At the front of an actuator's frame, one part ties two fixed tubes together, guides two sliding tubes and steadies the screw's tip. At full extension the carriage can press it forward with up to 1,740 N.

From its front face, rearward, and from the screw axis:
- Fixed tubes: 9.525 mm carbon, 21 mm above and below, starting at 0. They must be releasable.
- Sliding tubes: 19.5 mm left and right, in plastic bushings 14.08 mm across and 9.5 mm long, pressed in from the front. Each has a barb, 14.6 mm across, from 1.6 to 2.9 mm.
- Tip bearing: 17 mm outside, from 2.5 to 8.5 mm, inserted from the front.
- Carriage: bosses of 10.6 mm radius round the sliding tubes stop at 9.5 mm. The plate behind them stops at 13 mm.
- Robot bracket: M4 screws at 135° and -45° (anticlockwise from the right, seen from the rear), 24.4 mm from the axis and 6.25 mm from the front face, steadying only.

24 a year; 70 x 70 mm section.

Five parallel bores decide how freely the carriage runs, so they are milled in one set-up, in 6061 aluminium; the slits come last.

The part is 12.5 mm thick at the fixed tubes, for long clamps. Within 12.2 mm of the horizontal centre line it is only 9.5 mm, so the carriage's bosses nest there and the plate behind them stays 0.5 mm clear.

Each fixed tube sits in a 9.55 mm bore with a 0.8 mm slit, closed by an M3 screw. The screw is stainless, A2-70, and would yield near 2,200 N, so it gets about 1,500 N of tension. On a 1.6 lever, gripping two sides at 0.3 friction with grip paste, that holds 1,440 N. The carriage asks 870 N of each.

The bushing seats are 14 mm, with a groove for each barb. The bearing's seat is 16.98 mm, a light press, and ends at a 1 mm lip with a 14 mm hole. The bracket's M4 threads are 6.5 mm deep in the slanted flanks.

CAD program (CadQuery, mm):

```python
"""End mount."""

from math import cos, radians, sin, sqrt
import cadquery as cq

GUIDE_R, OUTPUT_R = 21, 19.5  # guide tubes above and below the screw, output tubes beside it
CLAMP_BORE = 9.55
FLANK = 24.4  # from the screw to the slanted flanks of end mount and plates
GUIDE_LOBE = FLANK - GUIDE_R * sin(radians(45))
OUTPUT_LOBE = FLANK - OUTPUT_R * sin(radians(45))
SENSOR_SIDE, FAR_SIDE = 135, -45
GUIDES = [(0, GUIDE_R), (0, -GUIDE_R)]
OUTPUTS = [(OUTPUT_R, 0), (-OUTPUT_R, 0)]
LEAD_IN = 0.3
BUSH_SEAT = 14
BUSH_LENGTH = 9.5
BARB_D, BARB_Z, BARB_W, BARB_PLAY = 14.6, 1.6, 1.3, 0.1  # a barb keeps each bushing in when the acetal has crept
PITCH = {2: 0.4, 2.5: 0.45, 3: 0.5, 4: 0.7}
CLEARANCE = {2: 2.4, 2.5: 2.9, 3: 3.4}
CLAMP = 3
PIVOT = 4
PIVOT_DEPTH = 6.5
SLIT, CLAMP_OFFSET, CLAMP_SPOT = 0.8, 7.4, 6
CLAMP_THREAD = 11
JOURNAL_D = 6
END_T = 12.5
END_BAND = 12.2
END_SLIT_END, END_SCREW_SEAT = 10, 25.3
TIP_BEARING = (JOURNAL_D, 17, 6)  # 606
TIP_RECESS = 2.5
TIP_SHOULDER_D, TIP_PRESS = 14, 0.02  # seat 17 N6, pressed with retaining compound, which keeps the bearing in when warm
UP = (True, True, False)


def polar(r, angle):
    return r * cos(radians(angle)), r * sin(radians(angle))


def face_at(z, way=1):
    """A face square to Z that looks along it (1) or against it (-1)."""
    return cq.Workplane(cq.Plane((0, 0, z), xDir=(1, 0, 0), normal=(0, 0, way)))


def flank_at(distance, angle, z=0):
    """A face that looks outward at this angle; its X runs along the screw."""
    return cq.Workplane(cq.Plane((*polar(distance, angle), z), xDir=(0, 0, 1), normal=(*polar(1, angle), 0)))


def bore(part, face, points, d, depth):
    """A hole with a lead-in, down from each point on the face."""
    return part.copyWorkplane(face).pushPoints(points).cskHole(d, d + 2 * LEAD_IN, 90, depth)


def drill_depth(d, thread):
    return thread + 2.5 * PITCH[d]


def tapped(part, face, d, thread):
    """A blind thread and the core hole under it."""
    return (
        part.copyWorkplane(face)
        .pushPoints([(0, 0)])
        .cboreHole(d - PITCH[d], d, thread, drill_depth(d, thread))
    )


def diamond(flank, guide_lobe, output_lobe, thickness):
    """Four slanted flanks, joined by round lobes."""
    return (
        cq.Workplane("XY")
        .polygon(4, 2 * sqrt(2) * flank)
        .extrude(thickness)
        .edges("|Z and (>X or <X)")
        .fillet(output_lobe)
        .edges("|Z and (>Y or <Y)")
        .fillet(guide_lobe)
    )


mount = diamond(FLANK, GUIDE_LOBE, OUTPUT_LOBE, END_T)

# The front plate's clamp bosses nest in this band
mount = mount.cut(
    cq.Workplane("XY", origin=(0, 0, BUSH_LENGTH)).box(4 * FLANK, 2 * END_BAND, END_T, centered=UP)
)

# Reamed seats, with the groove for the bushing's barb
mount = bore(mount, face_at(0, -1), OUTPUTS, BUSH_SEAT, END_T)
mount = (
    mount.copyWorkplane(face_at(BARB_Z - BARB_PLAY, -1))
    .pushPoints(OUTPUTS)
    .hole(BARB_D + 2 * BARB_PLAY, BARB_W + 2 * BARB_PLAY)
)

mount = bore(mount, face_at(END_T), GUIDES, CLAMP_BORE, END_T)

mount = bore(mount, face_at(0, -1), [(0, 0)], TIP_BEARING[1] - TIP_PRESS, TIP_RECESS + TIP_BEARING[2])
mount = mount.copyWorkplane(face_at(0, -1)).pushPoints([(0, 0)]).hole(TIP_SHOULDER_D, END_T)

# A slit clamp on each guide; the lower one is the upper one turned half round
for s in (1, -1):
    mount = mount.cut(
        cq.Workplane("XY", origin=(s * (END_SLIT_END - FLANK), s * GUIDE_R, 0))
        .box(2 * FLANK, SLIT, END_T, centered=UP)
    )
    screw_seat = cq.Workplane(
        cq.Plane((-s * CLAMP_OFFSET, s * END_SCREW_SEAT, END_T / 2), xDir=(1, 0, 0), normal=(0, s, 0))
    )
    mount = mount.cut(screw_seat.circle(CLAMP_SPOT / 2).extrude(FLANK))
    mount = (
        mount.copyWorkplane(screw_seat)
        .pushPoints([(0, 0)])
        .hole(CLEARANCE[CLAMP], END_SCREW_SEAT - GUIDE_R)
    )
    mount = tapped(mount, screw_seat, CLAMP, CLAMP_THREAD)

for side in (SENSOR_SIDE, FAR_SIDE):
    mount = tapped(mount, flank_at(FLANK, side, END_T / 2), PIVOT, PIVOT_DEPTH)

result = mount
```
